Needed: 240 a year of a small bracket that holds thin plastic side covers to the top of a cart's steel frame.

- It stands on a level plate, over a vertical M4 thread, which is the datum.
- The cover's inside is an upright flat face, 23 mm outboard of the thread. The plate ends 10 to 14 mm outboard of it.
- The cover is shimmed to even seams first, and fixed to the bracket where it then stands. No screw may show outside.
- The screw is driven from above.
- Load: a cover of under 0.5 kg on two brackets, and hands that lean on it.
- Indoors, behind the cover.

With no screw allowed to show, the cover is glued to the bracket, and the bracket is screwed to the plate. So the part needs a broad upright face, a flat foot and one hole.

A plain block gives all three: 31.8 mm from back to front, 44 mm wide and 14 mm high. Its outer face is 22.8 mm from the screw's axis. That leaves a 0.2 mm glue line to the cover, over 44 × 14 = 616 mm².

The block reaches 9 mm behind the screw, so the head presses on material all round, and the foot stays on the plate although its front hangs over the edge. The 4.5 mm hole runs straight down through the full height, for an M4 screw with a driver from above.

PA12 is tough, and bonds to the cover with a suitable adhesive. Printing delivers the block finished, with its hole, and many fit in one build. It is hidden, so it stays unpainted.

CAD program (CadQuery, mm):

```python
"""Waist lug. x = 0 is the cart's middle plane and x points outboard, so the M4 thread's axis stands at x = 186, y = 0; z = 0 is the top of the plate."""

import cadquery as cq

CLEARANCE = {2.5: 2.9, 3: 3.4, 4: 4.5, 5: 5.5, 6: 6.6, 8: 9, 10: 11, 12: 13.5, 16: 17.5}
COVER_WALL = 3
BOND_LINE = 0.2
WAIST = 212

LUG_WIDTH = 44
WAIST_LUG_X, LUG_HEIGHT = 186, 14

face = WAIST - COVER_WALL - BOND_LINE
lug = (
    cq.Workplane("XY", origin=(WAIST_LUG_X - 9, 0, 0))
    .box(face - (WAIST_LUG_X - 9), LUG_WIDTH, LUG_HEIGHT, centered=(False, True, False))
    .faces(">Z")
    .workplane(origin=(WAIST_LUG_X, 0, LUG_HEIGHT))
    .hole(CLEARANCE[4])
)

result = lug
```
